- Keeps a spherical bearing in the end of a 12 mm thick arm of a wafer lift.
- Datum: bearing centre, midway through the arm. X runs along the bearing's axis, Y back along the arm, Z up.
- Arm: 22 mm bore, open at its face at X +6. The bearing's outer ring fills it from −3.5 to +3.5 against a shoulder.
- M3 threads in that face, 7 mm deep, at Y 15.5, Z ±9.5.
- The bearing's 18 mm ball reaches X +6. A 13 mm pin collar continues from there to a 27 mm flange at X +10.5. Ball and pin tilt 5° any way and must not touch this part.
- Stay within the arm's height, Z ±15.5.
- Load along X: 30 N, the weight of one leg when the unit lies on its side.
- Number needed: 1,200 a year.

The ring lies 2.5 mm below the arm's face, so a flat washer would not reach it. I mill a plate with a 2.5 mm spigot from 6061-T6. Spigot, bore and outline are cut in one set-up, then the outer face.

The spigot is 21.9 mm across, 0.1 mm under the bore, so it enters freely. The 19.5 mm hole leaves a 1.2 mm wall that bears on the outer ring only. The ball is 16.6 mm across where it leaves the ring, and the tilting 13 mm collar also clears the hole.

The plate is 2 mm thick and ends at X +8, which leaves 2.5 mm to the pin's flange; a 5° tilt uses about 1.2 mm. Its outline is a 14 mm radius round the bearing, drawn out to two 4 mm radius ears for the M3 screws. For 30 N, two screws are ample.

CAD program (FreeCAD, mm):

```python
"""Eye retainer. X, Y and Z here are the brief's Y, Z and X; Z 0 is the arm's face, the brief's X +6."""

import math
import FreeCAD as App
import Part
from FreeCAD import Vector

CLEARANCE = {2: 2.4, 2.5: 2.9, 3: 3.4, 4: 4.5, 5: 5.5}
LEAD_IN = 0.3
SLIP = 0.1
EYE_D = 22
EYE_W = 7
EYE_LIP_D = 19.5
EYE_PLATE_R = 14
EYE_PLATE_T = 2
EYE_EAR_R = 4
EYE_HOLES = [(15.5, -9.5), (15.5, 9.5)]  # inboard of the joint's centre, one below and one above it
ARM_T = 12


def rounded_hull(*discs):
    """The outline round (centre, radius) discs that are given anticlockwise."""
    discs = [(Vector(*centre), radius) for centre, radius in discs]
    sides = []
    for (a, ra), (b, rb) in zip(discs, discs[1:] + discs[:1]):
        along = b - a
        angle = math.atan2(along.y, along.x) + math.asin((ra - rb) / along.Length) - math.pi / 2
        out = Vector(math.cos(angle), math.sin(angle), 0)
        sides.append((a + out * ra, b + out * rb, angle))
    edges = []
    for (a, b, start), (_, _, end), (centre, radius) in zip(sides, sides[1:] + sides[:1], discs[1:] + discs[:1]):
        edges.append(Part.LineSegment(a, b).toShape())
        circle = Part.Circle(centre, Vector(0, 0, 1), radius)
        edges.append(Part.ArcOfCircle(circle, start, end).toShape())
    return Part.Face(Part.Wire(edges))


def eye_plate():
    return rounded_hull(((0, 0), EYE_PLATE_R), *[(at, EYE_EAR_R) for at in EYE_HOLES])


depth = (ARM_T - EYE_W) / 2
spigot = Part.makeCylinder((EYE_D - SLIP) / 2, depth, Vector(0, 0, -depth))
rim = [e for e in spigot.Edges if e.BoundBox.ZMax < -depth / 2]
spigot = spigot.makeChamfer(LEAD_IN, rim)

retainer = eye_plate().extrude(Vector(0, 0, EYE_PLATE_T)).fuse(spigot).removeSplitter()

holes = [Part.makeCylinder(EYE_LIP_D / 2, depth + EYE_PLATE_T + 2, Vector(0, 0, -depth - 1))]
for x, y in EYE_HOLES:
    holes.append(Part.makeCylinder(CLEARANCE[3] / 2, EYE_PLATE_T + 2, Vector(x, y, -1)))

result = retainer.cut(holes)
Part.show(result)
```
